A quadcopter's digital video unit hangs under this part, between four uprights of the airframe. Take the centre of the unit's top face as the datum, x across and y along. The unit is 30.5 mm wide, 32.5 mm long and 14.5 mm high, and is held from above by M2 screws on either a 20 × 20 or a 25.5 × 25.5 mm pattern. Its antenna leads go up through this part at the rear, toward +y.

At this height the uprights' faces toward the unit are at y = ±16.7 mm. Each upright has a seat, open upward and toward the middle. Its floor is 2.4 mm below the datum, its side wall at x = ±10.9 mm and its end at y = ±20.7 mm. M1.6 × 6 screws come in from outside at y = ±18.6 mm, 0.3 mm below the datum, with their heads bearing at x = ±13.3 mm. A hard landing loads the part with 3.6 N. Every gram counts in flight, and 20,000 are needed each year.

With only 3.6 N to carry, mass and screw threads decide the shape. I choose PA6-GF30, injection moulded, because it is stiff at 2 mm and holds a thread formed by a small screw.

Four lugs drop into the uprights' seats, with 0.2 mm of play at their ends and chamfered lower edges. A 6 mm screw bearing at 13.3 mm ends at 7.3 mm, so a lug 3.6 mm thick behind the 10.9 mm wall uses all the thread there is. Pins on two slides form the pilot holes.

Both M2 patterns go through the plate. The main window, 24.4 × 16 mm with cut corners, fits between their front and rear holes and saves about 1 g. A second window lies behind it, for the antenna leads. Skirts along the sides stand about 0.3 mm off the unit; they are 1.1 mm deep at the middle and 3.1 mm toward the corners. The mould parts just under the top edge, and at the top face round the lugs.

CAD program (FreeCAD, mm):

```python
"""Video plate. The centre of the video unit's top face, the brief's datum, is at (0, 0, 48.5) here; z points up."""

import math
import FreeCAD as App
import Part
from FreeCAD import Vector

TOP_Z = 50.5  # top of the video plate
DRAFT = 1
LEAN = math.tan(math.radians(DRAFT))
EDGE = 0.3
FAR = 80
M2_CLEAR = 2.2
M16_PILOT = 1.35
TIP_ROOM = 0.6  # beyond a screw's tip
BAY_Y = 16.4  # half the room for the video unit, between front and rear uprights, at their foot
BAY_W = 20  # between left and right uprights, at their foot
LUG_X, LUG_Y, LUG_Z, LUG_T, LUG_PLAY = 10.9, 20.5, 46.1, 3.6, 0.2  # the plate's lugs sit in seats in the uprights
PLATE_SCREW_Y, PLATE_SCREW_Z = 18.6, 48.2
PLATE_W, PLATE_L, PLATE_R, PLATE_T, PLATE_EDGE = 33.4, 33, 3, 2, 0.5
VIDEO_W = 30.5
VIDEO_L = 32.5
VIDEO_R = 3
VIDEO_PLAY = 0.3
PLATE_SPLIT_Z = TOP_Z - 0.9
SKIRT_END_X, SKIRT_Z, CORNER_Z, CORNER_Y = 14.4, 47.4, 45.4, (8.2, 10.7)
VIDEO_PITCHES, VIDEO_SINK = (20, 25.5), (3.8, 0.7)  # video unit: M2 on 20 x 20 and 25.5 x 25.5
WINDOW, WINDOW_CORNER, WINDOW_R = (24.4, 16), 2.2, 1
REAR_WINDOW = [(7.8, 11.4), (9.6, 14), (8, 16.3), (6, 16.3), (3.8, 20)]
TAIL = [(6.8, LUG_Y), (5, 22.3)]
PANEL, PANEL_DEPTH = [(6.3, -17.3), (8.3, -14), (8.3, -11.6)], 0.5
GROOVE_X, GROOVE_W, GROOVE_DEPTH = 13.8, 1, 0.6
TOL = 0.001


def prism(points, direction):
    """A polygon drawn out along a vector."""
    return Part.Face(Part.makePolygon([*points, points[0]])).extrude(direction)


def rounded(outline, radius, z):
    """A closed plan outline at height z, with an arc at every corner."""
    corners = [Vector(x, y, z) for x, y in outline]
    arcs = []
    for i, corner in enumerate(corners):
        back = (corners[i - 1] - corner).normalize()
        ahead = (corners[(i + 1) % len(corners)] - corner).normalize()
        half = back.getAngle(ahead) / 2
        middle = (back + ahead).normalize()
        reach = radius / math.tan(half)
        arcs.append((corner + back * reach, corner + middle * (radius / math.sin(half) - radius), corner + ahead * reach))
    edges = []
    for i, arc in enumerate(arcs):
        edges.append(Part.LineSegment(arcs[i - 1][2], arc[0]).toShape())
        edges.append(Part.Arc(*arc).toShape())
    return Part.Wire(edges)


def drafted(width, length, radius, low, widest, high):
    """A centred rectangle from z = low to high, with draft both ways from the parting at z = widest."""
    sections = []
    for z in sorted({low, widest, high}):
        inset = LEAN * abs(z - widest)
        x, y = width / 2 - inset, length / 2 - inset
        outline = [(-x, -y), (x, -y), (x, y), (-x, y)]
        if radius:
            sections.append(rounded(outline, radius - inset, z))
        else:
            sections.append(Part.makePolygon([Vector(px, py, z) for px, py in [*outline, outline[0]]]))
    return Part.makeLoft(sections, True, True)


def both_sides(half):
    """An outline from its half on +x."""
    return [*half, *[(-x, y) for x, y in reversed(half)]]


def grid(pitch_x, pitch_y):
    """The four corners of a centred rectangle."""
    return [(x, y) for x in (-pitch_x / 2, pitch_x / 2) for y in (-pitch_y / 2, pitch_y / 2)]


def edges_at(shape, z):
    """The edges that lie at height z."""
    return [e for e in shape.Edges if abs(e.CenterOfMass.z - z) < TOL]


def lug_holes():
    """Pilot holes through the plate's lugs on +x."""
    start = LUG_X - LUG_T - TIP_ROOM
    return [
        Part.makeCylinder(M16_PILOT / 2, LUG_T + 2 * TIP_ROOM, Vector(start, y, PLATE_SCREW_Z), Vector(1, 0, 0))
        for y in (PLATE_SCREW_Y, -PLATE_SCREW_Y)
    ]


def make_video_plate():
    under = TOP_Z - PLATE_T
    plate = drafted(PLATE_W, PLATE_L, PLATE_R, CORNER_Z, PLATE_SPLIT_Z, TOP_Z)
    plate = plate.makeChamfer(PLATE_EDGE, edges_at(plate, TOP_Z))

    # Room for the video unit between two skirts, which are deeper round the corners
    hollow = drafted(VIDEO_W + 2 * VIDEO_PLAY, VIDEO_L + 2 * VIDEO_PLAY, VIDEO_R + VIDEO_PLAY, CORNER_Z, CORNER_Z, under)
    plate = plate.cut(hollow.makeFillet(EDGE, edges_at(hollow, under)))
    ends = both_sides([(SKIRT_END_X, CORNER_Z), (SKIRT_END_X - LEAN * (under - CORNER_Z), under)])
    plate = plate.cut(prism([Vector(x, -FAR, z) for x, z in ends], Vector(0, 2 * FAR, 0)))
    middle = both_sides([(CORNER_Y[1], CORNER_Z), (CORNER_Y[0], SKIRT_Z)])
    plate = plate.cut(prism([Vector(-FAR, y, z) for y, z in middle], Vector(2 * FAR, 0, 0))).removeSplitter()

    # Front and rear bars, with a lug at each end, chamfered to enter its seat
    inside = BAY_W / 2 - LUG_PLAY
    bars = both_sides([(inside, -LUG_Y), (inside, LUG_Y), *TAIL])
    plate = plate.fuse(prism([Vector(x, y, under) for x, y in bars], Vector(0, 0, PLATE_T))).removeSplitter()
    near, wide = BAY_Y + LUG_PLAY, LUG_T + 2 * LEAN * (TOP_Z - PLATE_SCREW_Z)
    lug = drafted(wide, LUG_Y - near, 0, LUG_Z, TOP_Z, TOP_Z)
    lug = lug.makeChamfer(EDGE, edges_at(lug, LUG_Z))
    for x, y in grid(2 * LUG_X - LUG_T, near + LUG_Y):
        plate = plate.fuse(lug.translated(Vector(x, y, 0)))
    plate = plate.removeSplitter()

    # Above the video unit each lug runs on into the plate at its full width
    neck = drafted(wide, PLATE_T, 0, under, TOP_Z, TOP_Z)
    for x, y in grid(2 * LUG_X - LUG_T, PLATE_L):
        plate = plate.fuse(neck.translated(Vector(x, y, 0)))
    plate = plate.removeSplitter()
    for hole in lug_holes():
        plate = plate.cut(hole)
        plate = plate.cut(hole.mirror(Vector(0, 0, 0), Vector(1, 0, 0)))

    # Windows, recessed panel and grooves
    x, y = WINDOW[0] / 2, WINDOW[1] / 2
    window = both_sides([(x - WINDOW_CORNER, -y), (x, -y + WINDOW_CORNER), (x, y - WINDOW_CORNER), (x - WINDOW_CORNER, y)])
    for outline in (window, both_sides(REAR_WINDOW)):
        plate = plate.cut(Part.Face(rounded(outline, WINDOW_R, under)).extrude(Vector(0, 0, PLATE_T)))
    plate = plate.removeSplitter()
    rim = [e for e in edges_at(plate, TOP_Z) if abs(e.CenterOfMass.x) < x + 1 and abs(e.CenterOfMass.y) < y + 1]
    plate = plate.makeChamfer(PLATE_EDGE, rim)

    panel_z = TOP_Z - PANEL_DEPTH
    panel = Part.Face(rounded(both_sides(PANEL), WINDOW_R, panel_z)).extrude(Vector(0, 0, PANEL_DEPTH))
    plate = plate.cut(panel.makeFillet(EDGE, edges_at(panel, panel_z)))

    groove_z = TOP_Z - GROOVE_DEPTH
    groove = Part.makeBox(GROOVE_W, VIDEO_PITCHES[1], GROOVE_DEPTH, Vector(-GROOVE_W / 2, -VIDEO_PITCHES[1] / 2, groove_z))
    groove = groove.makeFillet(EDGE, [e for e in edges_at(groove, groove_z) if e.Length > GROOVE_W + TOL])
    for x in (-GROOVE_X, GROOVE_X):
        plate = plate.cut(groove.translated(Vector(x, 0, 0)))

    # Both hole patterns of the video unit
    for pitch in VIDEO_PITCHES:
        for x, y in grid(pitch, pitch):
            plate = plate.cut(Part.makeCylinder(M2_CLEAR / 2, PLATE_T, Vector(x, y, under)))
    for x, y in grid(VIDEO_PITCHES[1], VIDEO_PITCHES[1]):
        plate = plate.cut(Part.makeCylinder(VIDEO_SINK[0] / 2, VIDEO_SINK[1], Vector(x, y, TOP_Z - VIDEO_SINK[1])))
    return plate.removeSplitter()


result = make_video_plate()
Part.show(result)
```
